The wrist of a washroom robot's arm has a service opening over the screws that hold it to the joint before it. Its electronics sit further along in the same hollow, and I want the joint under its cover made watertight. One is needed per robot, 50 a year.

Everything is concentric. The seat is a milled ring from 38 to 52 mm across. The cover, 51.4 mm across, is printed and so not perfectly flat, and it stands 1.25 mm above the seat when its screws are tight. Three M2.5 screws pass through the joint on a 45 mm circle, evenly spaced. Their threads run right through the 6 mm aluminium seat into the wrist, and they are set with medium threadlocker. Under their heads the printed cover is only 1.75 mm thick, so the clamping force is small. Splashes carry detergent, and the cover comes off now and then for service, after which the same seal should go back in.

With only three small screws and a printed face to follow, the seal has to be soft. Silicone sheet of 1.5 mm, pressed to the 1.25 mm gap, is squeezed by 17 %. That takes up small unevenness and loads the thin cover less than a harder sheet would, and silicone springs back when the cover is opened.

The ring covers the whole joint, from 38 to 51.4 mm, which makes it 6.7 mm wide. The screws pass through it in 2.6 mm holes, so they also hold it in place while the cover goes on. Inside each hole a band of 2.2 mm remains unbroken, so water that creeps in along a screw can't pass on between the ring and the faces it seals. It can still follow the thread, which opens into the wrist, and there only the threadlocker stops it. So each time the cover has been off, the threads are cleaned and the screws set with fresh threadlocker.

At 50 a year a cutting die is not worth having; the ring is cut from sheet by laser.

The part in build123d (millimetres):

```python
"""Gasket 52."""

from math import cos, radians, sin
from typing import NamedTuple
from build123d import *

def ring_of(count, circle, start=0):
    """Evenly spaced spots on a circle of that diameter."""
    return [(circle / 2 * cos(radians(start + 360 * k / count)), circle / 2 * sin(radians(start + 360 * k / count))) for k in range(count)]


FOOT_TO_SHOULDER = 267
UPPER_ARM, ELBOW_AHEAD = 284.5, 53.5
FOREARM, FOREARM_OFFSET = 342.5, 77.5
WRIST_OFFSET, WRIST_TO_FLANGE = 76, 97
SEAM = 1


class Size(NamedTuple):
    """One size of joint cartridge. Its z runs toward the output, from the seat in the link."""

    frame: int
    outer: float  # reducer
    height: float
    length: float
    output: float
    spline: float
    stator: float  # motor
    stack: float
    air: float
    rotor: float
    hub_screw: float  # next link
    hub_circle: float
    screw: float
    rated: float
    peak: float
    brake: float

    bolt_circle = property(lambda s: s.outer - 6)
    case = property(lambda s: s.stator + 4)
    spigot = property(lambda s: s.outer - 14)
    output_circle = property(lambda s: s.output - 7)
    flange = property(lambda s: s.output + 4)
    roll = property(lambda s: s.outer - 2)
    top = property(lambda s: CASE_FLANGE + s.length)
    depth = property(lambda s: s.top + FLANGE_T - SEAM)
    lead = property(lambda s: s.stator / 2 - 4.5)


LARGE = Size(20, 90, 20, 29, 70, 51, 70, 13, 51, 40, 5, 42, 30, 52, 107, 60)
MEDIUM = Size(17, 80, 19, 26.5, 60, 43, 60, 13, 43, 33, 4, 36, 30, 31, 70, 52)
SMALL = Size(14, 70, 16, 23.5, 50, 36, 50, 8, 35, 26, 4, 30, 25, 10, 36, 50)
CASE_FLANGE = 4
FLANGE_T = 10
CAP_RIM = 7
CAP_GAP = 0.3
GASKET_T = 1.5
TOOL_BODY_H = 14
TOOL_H = 3
J1_SEAM, J2_SEAM, J3_SEAM, J4_SEAM, J5_SEAM = -113, 66, 48, 157, -40
J6_SEAM = WRIST_TO_FLANGE - TOOL_H - TOOL_BODY_H - SEAM


def level(z, up=1):
    return Plane((0, 0, z), (1, 0, 0), (0, 0, up))


class Mouth(NamedTuple):
    """An opening of a link. Its plane looks out of the link."""

    kind: str  # "seat" takes a cartridge, "hub" and "roll" sit on an output flange, "cap" takes a cover
    plane: Plane
    size: Size = None
    radius: float = 0


def seat_at(seam, x_dir, z_dir, s):
    return Mouth("seat", Plane(seam, x_dir, z_dir).offset(-s.depth), s)


ELBOW = (ELBOW_AHEAD, UPPER_ARM)
MOUTHS = {
    "foot": [seat_at((0, 0, FOOT_TO_SHOULDER + J1_SEAM), (1, 0, 0), (0, 0, 1), LARGE)],
    "shoulder": [seat_at((J2_SEAM, 0, 0), (0, 1, 0), (1, 0, 0), LARGE), Mouth("roll", level(J1_SEAM + SEAM, -1), LARGE),
                 Mouth("cap", Plane((-39, 0, 0), (0, 0, 1), (-1, 0, 0)), radius=27)],
    "upper arm": [seat_at((J3_SEAM, *ELBOW), (0, 1, 0), (1, 0, 0), MEDIUM), Mouth("hub", Plane((J2_SEAM + SEAM, 0, 0), (0, 1, 0), (-1, 0, 0)), LARGE),
                  Mouth("cap", Plane((-72, *ELBOW), (0, 0, 1), (-1, 0, 0)), radius=27), Mouth("cap", Plane((97, 0, 0), (0, 0, -1), (1, 0, 0)), radius=33)],
    "elbow": [seat_at((0, J4_SEAM, FOREARM_OFFSET), (0, 0, -1), (0, 1, 0), MEDIUM), Mouth("hub", Plane((J3_SEAM + SEAM, 0, 0), (0, 1, 0), (-1, 0, 0)), MEDIUM),
              Mouth("cap", Plane((73, 0, 0), (0, 0, -1), (1, 0, 0)), radius=29)],
    "forearm": [seat_at((J5_SEAM, 0, 0), (0, 0, 1), (-1, 0, 0), SMALL), Mouth("roll", Plane((0, J4_SEAM + SEAM - FOREARM, 0), (1, 0, 0), (0, -1, 0)), MEDIUM),
                Mouth("cap", Plane((66, 0, 0), (0, 1, 0), (1, 0, 0)), radius=22)],
    "wrist": [seat_at((0, J6_SEAM, WRIST_OFFSET), (0, 0, 1), (0, 1, 0), SMALL), Mouth("hub", Plane((J5_SEAM - SEAM, 0, 0), (0, 1, 0), (1, 0, 0)), SMALL),
              Mouth("cap", Plane((-62, 0, 0), (0, 0, -1), (-1, 0, 0)), radius=26)],
}


def cap_spots(mouth):
    return ring_of(3, 2 * mouth.radius - CAP_RIM)


link = "wrist"
number = 2

mouth = MOUTHS[link][number]
with BuildPart() as gasket:
    with BuildSketch():
        Circle(mouth.radius - CAP_GAP)
        Circle(mouth.radius - CAP_RIM, mode=Mode.SUBTRACT)
        with Locations(cap_spots(mouth)):
            Circle(1.3, mode=Mode.SUBTRACT)
    extrude(amount=GASKET_T)

result = gasket.part
```
